This fitting joins a rotor arm to its folding joint; 420 a year. Stations x run outward from the hub's axis, z up from the arm's axis, y across.

The fixed bracket has two cheeks, 65 mm apart inside, narrowing to 46 mm near the lock; they end at x = 408. Its roof has its underside at z = 36, its top at 47, and ends at x = 379. A 10 mm hinge pin crosses at x = 388, z = 38. With the arm level, a 10 mm lock screw crosses at x = 342, z = -24. A 6 mm sprung pin reaches 4 mm in from the +y cheek, 8 mm outboard of the hinge and 20 mm below it; it must hold the arm level and folded.

The arm is a 60 mm tube from x = 366, with 5.1 mm side holes at x = 435. A 28 mm bundle of leads runs through its middle, and enters through a rubber bush made for a 36 mm hole.

The arm swings up 90°, with a stop at each end. Peak thrust is 595 N at x = 1,650. It works outdoors.

Thrust gives 595 x 1.262 = 751 N m about the hinge. The lock is 77 mm from it, so it carries 9.7 kN. Two prongs, each 7.5 mm thick, share that at about 65 MPa in bearing. With loads like these in a small space I mill it from a 7075 block; 420 a year suits a fixture.

The body is 64.8 mm wide, 0.1 mm clear of each cheek. Two lugs above it take plain bushes for the hinge pin. The stops cost no extra pieces: level, the shoulders at z = 36 meet the roof's underside; folded, the lugs' tops, 9 mm from the hinge, meet its end at x = 379.

Two 6.2 mm holes, 90° apart about the hinge, receive the sprung pin.

The tube sits 94 mm deep in a 60.2 mm bore. A 3 mm slit underneath, a relief opposite and two M5 screws make the collar a clamp. Two M5 key screws enter the tube's side holes, so it can't turn or pull out. The leads pass a 36 mm bore.

The part in build123d (millimetres):

```python
"""Knuckle."""

from build123d import *

CLEAR = {3: 3.4, 4: 4.5, 5: 5.5, 6: 6.6, 8: 9}  # clearance holes
LEAD_IN = 0.5  # chamfer at the mouth of a seat
ROOT_W = 76
CHEEK_T = 5.5
ROOT_THROAT = 46
HINGE_X = 388
HINGE_Z = 38
HINGE_BUSH = (12, 12)
LUG_R = 9
FOLD = 90
ROOF_END = HINGE_X - LUG_R
SHOULDER_Z = 36
LOCK_X = 342
LOCK_Z = -24
LOCK_HOLE = 10.1
PRONG_R = 9.5
PRONG_T = 7.5
SIDE_PLAY = 0.1
CATCH_OFF = (8, -20)
CATCH_HOLE = 6.2
CATCH_DEPTH = 4.5
KNUCKLE_X = 360
KNUCKLE_W = ROOT_W - 2 * (CHEEK_T + SIDE_PLAY)
KNUCKLE_WAY = 36
LUG_W = 12.4
BACK_Z = 32.5
COLLAR_D, COLLAR_X, COLLAR_END, COLLAR_RIM, COLLAR_CHAMFER, TUBE_X = 80, 410, 460, (86, 6), 2, 366
TUBE_D = 60
TUBE_PLAY = 0.2
SLIT_W, CLAMP_R, CLAMP_SEAT, CLAMP_PITCH, CLAMP_BORE, CLAMP_EXIT, EXIT_BORE, KEY_SEAT = 3, 35, 7, 24, 9.5, 11, 8, 10
KNUCKLE_MID = (COLLAR_X + COLLAR_END) / 2
KNUCKLE_SLIT = 22
RELIEF_D, RELIEF_OFF, RELIEF_ARC, RELIEF_L = 32, 21.5, 100, 30  # a pocket opposite the slit lets the collar give
UP, DOWN = (Align.CENTER, Align.CENTER, Align.MIN), (Align.CENTER, Align.CENTER, Align.MAX)
X, Y, Z = Vector(1, 0, 0), Vector(0, 1, 0), Vector(0, 0, 1)
CUT = Mode.SUBTRACT


def facing(point, way=Z):
    """The place of a hole's mouth or a screw's head: its z points out of the work."""
    return Location(Plane(origin=point, z_dir=way))


def outline(corners):
    """A face through corners (x, y), rounded where a radius follows."""
    with BuildSketch(mode=Mode.PRIVATE) as sketch:
        Polygon(*[c[:2] for c in corners], align=None)
        for x, y, *radius in corners:
            if radius:
                fillet(sketch.vertices().sort_by_distance((x, y, 0))[0], radius[0])
    return sketch.sketch


def drill(places, d, depth, lead_in=0):
    """Holes in the part that is being built."""
    with Locations(*places):
        Cylinder(d / 2, depth, align=DOWN, mode=CUT)
        if lead_in:
            Cone(d / 2, d / 2 + lead_in, lead_in, align=DOWN, mode=CUT)


HINGE_AT = Pos(HINGE_X, 0, HINGE_Z)
HINGE_SEATS = [HINGE_AT * facing(Y * e * KNUCKLE_W / 2, Y * e) for e in (-1, 1)]
CATCH_HOLES = [HINGE_AT * Rot(0, a, 0) * facing((CATCH_OFF[0], KNUCKLE_W / 2, CATCH_OFF[1]), Y) for a in (0, FOLD)]
PRONG_Y = ROOT_THROAT / 2 - 2 * SIDE_PLAY
KNUCKLE_CLAMP_AT = Location(Plane((KNUCKLE_MID, 0, 0), -Z, X))


def clamp_screws(at):
    return [at * facing((CLAMP_R, CLAMP_SEAT, z), Y) for z in (-CLAMP_PITCH / 2, CLAMP_PITCH / 2)]


def key_screws(at, d):
    return [at * facing(Y * e * (d / 2 - 0.5), Y * e) for e in (-1, 1)]


def slit_collar(at, d, below, above):
    """Makes a collar a clamp: a relief, a slit, two screws across it, and two that key the tube. at: z along the tube, x toward the slit."""
    extrude(at * arc_slots(RELIEF_OFF, RELIEF_D, [180], RELIEF_ARC), RELIEF_L / 2, both=True, mode=CUT)
    with BuildSketch(Plane(at * Location(Plane((d / 2 + 4, 0, above), Z, X))), mode=Mode.PRIVATE) as slit:
        SlotOverall(2 * (above + below), SLIT_W)
    extrude(slit.sketch, -(d - TUBE_D) / 2 - 5, mode=CUT)
    seats = clamp_screws(at)
    drill([s * Pos(0, 0, d / 2) for s in seats], CLAMP_BORE, d / 2)
    drill(seats, CLEAR[5], CLAMP_SEAT)
    drill(seats, 5, d / 2)
    drill([s * Pos(0, 0, -CLAMP_SEAT - CLAMP_EXIT) for s in seats], EXIT_BORE, d / 2)
    drill([s * Pos(0, 0, 1) for s in key_screws(at, d)], KEY_SEAT, 1)
    drill(key_screws(at, d), 5, (d - TUBE_D) / 2 + 1)


def arc_slots(r, width, middles, span):
    """Slots along a circle, each span degrees from centre to centre."""
    with BuildSketch(mode=Mode.PRIVATE) as slots:
        for a in middles:
            SlotArc(Edge.make_circle(r, start_angle=a - span / 2, end_angle=a + span / 2), width)
    return slots.sketch


half, sole, top = KNUCKLE_W / 2, LOCK_Z - PRONG_R, HINGE_Z + LUG_R
flank, lug_back = [(PRONG_Y, sole), (half, -8, 30), (half, SHOULDER_Z)], ROOF_END + 0.3
with BuildPart() as knuckle:
    extrude(Plane.YZ.offset(KNUCKLE_X) * outline(flank + [(-y, *rest) for y, *rest in flank[::-1]]), COLLAR_X - KNUCKLE_X)
    with BuildSketch(Plane.XZ):  # hinge lugs
        add(outline([(lug_back, SHOULDER_Z), (COLLAR_X, SHOULDER_Z), (COLLAR_X, top - 5), (COLLAR_X - 12, top, 6), (lug_back, top, HINGE_X - lug_back)]))
    extrude(amount=half, both=True)
    with BuildSketch(Plane.XY.offset(BACK_Z)):  # between them
        with Locations((KNUCKLE_X, 0)):
            RectangleRounded(2 * (COLLAR_X - KNUCKLE_X), KNUCKLE_W - 2 * LUG_W, 6.5)
    extrude(amount=2 * LUG_R, mode=CUT)
    for e in (-1, 1):
        with BuildSketch(Plane.XZ.offset(e * PRONG_Y)):  # a prong for the lock
            with Locations((LOCK_X, LOCK_Z)):
                Circle(PRONG_R)
                Rectangle(KNUCKLE_X - LOCK_X, 2 * PRONG_R, align=(Align.MIN, Align.CENTER))
        extrude(amount=-e * PRONG_T)
    with Locations(KNUCKLE_CLAMP_AT * Pos(0, 0, COLLAR_X - KNUCKLE_MID)):
        Cylinder(COLLAR_RIM[0] / 2, COLLAR_RIM[1], align=UP)
        Cylinder(COLLAR_D / 2, COLLAR_END - COLLAR_X, align=UP)
    chamfer(knuckle.faces().sort_by(Axis.X)[-1].edges(), COLLAR_CHAMFER)
    drill([facing((COLLAR_END, 0, 0), X)], TUBE_D + TUBE_PLAY, COLLAR_END - TUBE_X, 1)
    drill([facing((KNUCKLE_X, 0, 0), -X)], KNUCKLE_WAY, TUBE_X - KNUCKLE_X)
    drill(HINGE_SEATS, HINGE_BUSH[0], half, LEAD_IN)
    drill([facing((LOCK_X, -PRONG_Y, LOCK_Z), -Y)], LOCK_HOLE, 2 * PRONG_Y, LEAD_IN)
    drill(CATCH_HOLES, CATCH_HOLE, CATCH_DEPTH)
    slit_collar(KNUCKLE_CLAMP_AT, COLLAR_D, KNUCKLE_SLIT, COLLAR_END - KNUCKLE_MID)

result = knuckle.part
```
